- Holds the upper half of a small image sensor, and tilts it from level to 45° down in a toy quadcopter's camera.
- Datum: the tilt axis is x, the origin lies midway across the block, and the lens looks to -y.
- Lower half: meets at z = 0, with two 1.2 mm holes, 2.3 mm deep, at x = ±3.3, y = 2.6.
- Sensor: 6.5 x 6.5 mm and 5 mm deep, with a 5 mm lens in front. A flat ribbon leaves at the back.
- Servo output on -x: 3 mm across, with two flats 2.2 mm apart, entering by about 1.5 mm.
- Case: a notch 10.8 mm wide, with a roof 6.2 mm above the tilt axis; on +x a 3.2 mm bearing in a wall about 1 mm thick.
- The servo gives 5 mN·m, and the block must not droop or rattle.
- The sensor is not replaced. Quantity: 30,000 a year.

With the sensor sealed in for life, the two halves can be glued, and that points to ABS, which bonds well and moulds sharply at this size.

The block is 10.2 mm wide, so it turns with 0.3 mm to each side of the notch. Its back is a drum of 6 mm radius about the tilt axis, which keeps the gap behind it even as it turns. The nose reaches 8.3 mm forward, enough for the sensor and a 1 mm front wall with a 5.1 mm lens opening.

Side walls and a cross wall close round the sensor, and the ribbon leaves through slots 1.4 mm high once both halves meet. Two 1.1 mm pegs, 2 mm long, line up the halves while the glue sets.

On one side a half-round recess with a flat takes the servo's output. On the other, half of a 3.1 mm trunnion, 2 mm long, runs in the case. A 3 mm trunnion would have 0.2 mm of play in the 3.2 mm bearing, and the block could rattle when the rotors shake it. The lower half's designer is asked for the same 3.1 mm. A dab of silicone damping grease in the bearing, which doesn't attack ABS, takes up the last 0.1 mm. It goes in after the halves are glued, since it would spoil the bond. The finished block weighs under 2 g, so gravity asks less than 0.1 mN·m of the servo.

The part in FreeCAD (millimetres):

```python
"""Lens block top."""

import math
import FreeCAD as App
import Part
from FreeCAD import Vector

DRAFT = 1
PLAY = 0.1  # between mouldings that lie in each other
LEAD_IN = 0.3
CASE_WALL = 1
BLOCK_W, BLOCK_R, BLOCK_REACH, BLOCK_FACE = 10.2, 6, 8.3, 8.8
LENS_D = 5
TRUNNION_D, TRUNNION_L = 3.1, 2  # runs in a 3.2 bearing, with damping grease
SENSOR, SENSOR_L, RIBBON_SLOT, BLOCK_PEG_AT, BLOCK_PEG_D, BLOCK_PEG_L = 6.5, 5, (3.6, 1.4), (3.3, 2.6), 1.2, 2
SERVO_SHAFT_D = 3
SERVO_FLATS = 2.2


def tan(degrees):
    return math.tan(math.radians(degrees))


def pin(d, root, tip, slope=DRAFT):
    """A round boss, or the hole that a core pin leaves: d across at the height tip, and wider by its draft toward root."""
    height = abs(tip - root)
    base = Vector(0, 0, min(root, tip))
    if not slope:
        return Part.makeCylinder(d / 2, height, base)
    radii = (d / 2 + height * tan(slope), d / 2)[:: 1 if root < tip else -1]
    return Part.makeCone(*radii, height, base)


def both_sides(shape):
    """A copy of the shape at each of the two pegs."""
    return [shape.translated(Vector(side * BLOCK_PEG_AT[0], BLOCK_PEG_AT[1], 0)) for side in (1, -1)]


def pad(length, width, root, tip, slope=DRAFT):
    """A rib, block or pocket: length x width at the height tip, and wider by its draft toward root."""
    grow = abs(tip - root) * tan(slope)
    x, y = length / 2, width / 2
    far_x, far_y = x + grow + 1, y + grow + 1
    along_y = Part.Face(Part.makePolygon([
        Vector(-x - grow, -far_y, root), Vector(x + grow, -far_y, root),
        Vector(x, -far_y, tip), Vector(-x, -far_y, tip), Vector(-x - grow, -far_y, root),
    ])).extrude(Vector(0, 2 * far_y, 0))
    along_x = Part.Face(Part.makePolygon([
        Vector(-far_x, -y - grow, root), Vector(-far_x, y + grow, root),
        Vector(-far_x, y, tip), Vector(-far_x, -y, tip), Vector(-far_x, -y - grow, root),
    ])).extrude(Vector(2 * far_x, 0, 0))
    return along_y.common(along_x)


def block_body(inset):
    """The upper half of the lens block, a drum on x with a nose toward -y."""
    r, reach, half = BLOCK_R - inset, BLOCK_REACH - inset, BLOCK_FACE / 2 - inset
    x = -BLOCK_W
    back = Vector(x, r, 0)
    crown = Vector(x, -1, math.sqrt(r * r - 1))
    points = [back, Vector(x, -reach, 0), Vector(x, -reach + half * tan(DRAFT), half), crown]
    edges = [Part.LineSegment(a, b).toShape() for a, b in zip(points, points[1:])]
    edges.append(Part.Arc(crown, Vector(x, r * math.sqrt(0.5), r * math.sqrt(0.5)), back).toShape())
    body = Part.Face(Part.Wire(edges)).extrude(Vector(2 * BLOCK_W, 0, 0))
    body = body.common(pad(BLOCK_W - 2 * inset - 2 * (BLOCK_R + 1) * tan(DRAFT), 3 * BLOCK_REACH, 0, BLOCK_R + 1))
    body = body.removeSplitter()
    if not inset:
        nose = [e for e in body.Edges if e.CenterOfMass.y < 1 - reach and e.CenterOfMass.z > PLAY]
        body = body.makeFillet(2 * LEAD_IN, nose)
    return body


def block_half():
    sensor_back = SENSOR_L + CASE_WALL - BLOCK_REACH + 2 * PLAY
    room = block_body(CASE_WALL)
    cheek = pad(BLOCK_W - SENSOR - 2 * PLAY, 2 * BLOCK_REACH, BLOCK_R, -1)
    room = room.cut(cheek.translated(Vector(-BLOCK_W / 2, 0, 0)))
    room = room.cut(cheek.translated(Vector(BLOCK_W / 2, 0, 0)))
    rib = pad(BLOCK_W, CASE_WALL, BLOCK_R, RIBBON_SLOT[1] / 2)
    room = room.cut(rib.translated(Vector(0, sensor_back + CASE_WALL / 2, 0)))
    for post in both_sides(pin(BLOCK_PEG_D + 2 * CASE_WALL, BLOCK_R, -1)):
        room = room.cut(post)
    room = room.removeSplitter()

    x, r = BLOCK_W / 2 - LEAD_IN, TRUNNION_D / 2
    left, right = Vector(x, -r, 0), Vector(x, r, 0)
    trunnion = Part.Face(Part.Wire([
        Part.Arc(right, Vector(x, 0, r), left).toShape(),
        Part.LineSegment(left, right).toShape(),
    ])).extrude(Vector(TRUNNION_L + LEAD_IN, 0, 0))
    half = block_body(0).fuse(trunnion).removeSplitter()
    half = half.cut(room)

    lens = Part.makeCylinder(LENS_D / 2 + PLAY / 2, 3 * CASE_WALL,
                             Vector(0, -BLOCK_REACH - 1.5 * CASE_WALL, 0), Vector(0, 1, 0))
    half = half.cut(lens)
    ribbon = Part.makeBox(RIBBON_SLOT[0], 3 * CASE_WALL, RIBBON_SLOT[1],
                          Vector(-RIBBON_SLOT[0] / 2, BLOCK_R - 1.5 * CASE_WALL, -RIBBON_SLOT[1] / 2))
    half = half.cut(ribbon)

    # takes the two flats of the servo's output
    shaft = Part.makeCylinder(SERVO_SHAFT_D / 2, BLOCK_W / 4, Vector(-BLOCK_W / 2, 0, 0), Vector(1, 0, 0))
    flats = Part.makeBox(BLOCK_W / 4, 2 * SERVO_SHAFT_D, SERVO_FLATS,
                         Vector(-BLOCK_W / 2, -SERVO_SHAFT_D, -SERVO_FLATS / 2))
    return half.cut(shaft.common(flats)).removeSplitter()


top = block_half()
for peg in both_sides(pin(BLOCK_PEG_D - PLAY, 0, -BLOCK_PEG_L, 0)):
    top = top.fuse(peg)

result = top.removeSplitter()
Part.show(result)
```
